This piece covers the back of a finger's middle joint in a powered exercise glove. An actuator above it forces the joint closed and draws it open.

Measured from the top of the cloth below the actuator's rear ring:

- neighbouring cloth, 25 mm wide, is sewn on 8 mm behind that ring and 8 mm ahead of the front ring;
- the rings are 28 mm apart along the actuator's axis, which runs 13 mm above the cloth and bends down 24° at rest;
- a steel foot 8 mm wide, under a soft pad 14 mm wide, crosses each seam and is glued and stitched there;
- sleeves for the finger are sewn along both sides, one up to the rear ring and one from 7 mm behind the front ring.

The joint moves from 0 to 80°, thousands of times. The finger is up to 19 mm broad. The cloth touches skin and sweat. Yearly need: 60,000, three to a glove.

Between the two feet this cloth is the hinge, so it must fold easily yet not let the feet drift apart. I use 2 mm neoprene with a jersey face, soft against the knuckle and firm enough for stitches.

By itself, the cloth folds well but doesn't hold the feet together. The actuator pushes them apart with about 15 N, which is 15/(25 × 2) = 0.3 MPa in the cloth. With a modulus of about 1 MPa it stretches by 30%, or some 7 mm on the 22.6 mm between the feet. So a woven polyester tape, 14 mm wide, 0.25 mm thick and as long as the blank, is glued along the middle of its upper face while it is flat. The tape bears 15/(14 × 0.25) = 4.3 MPa. Even with a modulus of only 500 MPa it stretches by 0.9%, or 0.2 mm between the feet.

The stitches of both pads go through the tape, 3 mm of which lies on each side of the steel. They draw its ends down into the soft cloth, so the feet sit no higher. The program therefore shows the tape raised only between the feet.

It curves in one direction only, so a flat blank from a steel-rule die will do, bent to shape as it is sewn. The actuator bends at a radius of 28/0.419 = 66.8 mm. The cloth lies 13 mm further in, so 53.8 × 0.419 = 22.6 mm of it spans the joint. With 8 mm at each end the blank is about 39 mm long.

Its width stays at 25 mm from seam to seam, which leaves 3 mm beside a 19 mm finger on each side. I leave the edges straight, with no notches at the bend where a tear could start. Both ends are square and alike, so it can't be sewn in back to front.

The part in build123d (millimetres):

```python
"""Joint panel."""

import math
from build123d import *

RING_HEIGHT = 13  # axis of the bellows above the cloth
BELLOWS = {"knuckle": (28, 4, 8), "short": (22, 4, 7), "middle": (28, 24, 9), "tip": (26, 12, 8), "thumb": (20, 12, 6)}
ROOT_LENGTH, LINK_LENGTH, SHORT_LENGTH = 36, 22, 16  # brackets, from ring to ring
CLOTH = 2  # neoprene faced with jersey
TAPE_WIDTH, TAPE_THICK = 14, 0.25  # woven polyester, glued on from end to end; it keeps the feet from drifting apart
FINGER_WIDTH, LITTLE_WIDTH, THUMB_WIDTH = 25, 21, 27
FINGERTIP = {FINGER_WIDTH: 29, LITTLE_WIDTH: 24, THUMB_WIDTH: 21}  # from the last ring to the end of the cloth
SEAM = SHORT_LENGTH / 2  # the finger backs are cut as one panel a joint, seamed under the brackets
FINGERS = {
    "index": (53, 40, 12, ROOT_LENGTH, LINK_LENGTH, "knuckle"),
    "middle": (59, 13, 1, ROOT_LENGTH, LINK_LENGTH, "knuckle"),
    "ring": (47, -13, -2, ROOT_LENGTH, LINK_LENGTH, "knuckle"),
    "little": (53, -38, -4.5, LINK_LENGTH, SHORT_LENGTH, "short"),
}
KNUCKLE_SEAM_SIDES = {"index": (-11.5, 12), "middle": (-13, 13), "ring": (-13, 13), "little": (-9, 10.5)}
KNUCKLE_SEAM = 40


def bend_radius(kind):
    span, angle, _ = BELLOWS[kind]
    return span / math.radians(angle)


def bend(kind, share=1.0):
    """From the cloth under a bellows' first ring to the cloth under that share of its length."""
    drop = bend_radius(kind) - RING_HEIGHT
    return Pos(0, 0, -drop) * Rot(Y=BELLOWS[kind][1] * share) * Pos(0, 0, drop)


def cloth_width(name):
    return {"little": LITTLE_WIDTH, "thumb": THUMB_WIDTH}.get(name.split()[0], FINGER_WIDTH)


def panel_cut(name):
    """A panel's bellows, its corners behind the first ring, its length past the second, and whether it ends round."""
    half = cloth_width(name) / 2
    square = lambda length: [(-length, half), (-length, -half)]
    if name in FINGERS:
        x, _, splay, _, link, kind = FINGERS[name]
        turn = math.radians(splay)
        seam = [((KNUCKLE_SEAM - x + y * math.sin(turn)) / math.cos(turn), y) for y in KNUCKLE_SEAM_SIDES[name][::-1]]
        return kind, seam, link - SEAM, False
    return {
        "joint": ("middle", square(SEAM), SEAM, False),
        "tip": ("tip", square(LINK_LENGTH - SEAM), FINGERTIP[FINGER_WIDTH], True),
        "little joint": ("middle", square(SEAM), SEAM, False),
        "little tip": ("tip", square(SHORT_LENGTH - SEAM), FINGERTIP[LITTLE_WIDTH], True),
        "thumb": ("short", square(SEAM), SEAM, False),
        "thumb tip": ("thumb", square(SHORT_LENGTH - SEAM), FINGERTIP[THUMB_WIDTH], True),
    }[name]


name = "joint"

kind, rear, ahead, rounded = panel_cut(name)
half = cloth_width(name) / 2
with BuildPart() as part:
    with BuildSketch():
        Polygon((0, -half), (0, half), *rear, align=None)
    extrude(amount=CLOTH, dir=(0, 0, -1))
    with BuildSketch(Plane.YZ):
        Rectangle(2 * half, CLOTH, align=(Align.CENTER, Align.MAX))
        Rectangle(TAPE_WIDTH, 2 * TAPE_THICK)  # the upper half stands out as the tape; under the feet it is drawn in flush
    revolve(axis=Axis((0, 0, RING_HEIGHT - bend_radius(kind)), (0, 1, 0)), revolution_arc=BELLOWS[kind][1])
    with BuildSketch(Plane(bend(kind))):
        Rectangle(ahead - half * rounded, 2 * half, align=(Align.MIN, Align.CENTER))
        if rounded:
            with Locations((ahead - half, 0)):
                Circle(half)
    extrude(amount=-CLOTH)

result = part.part
```
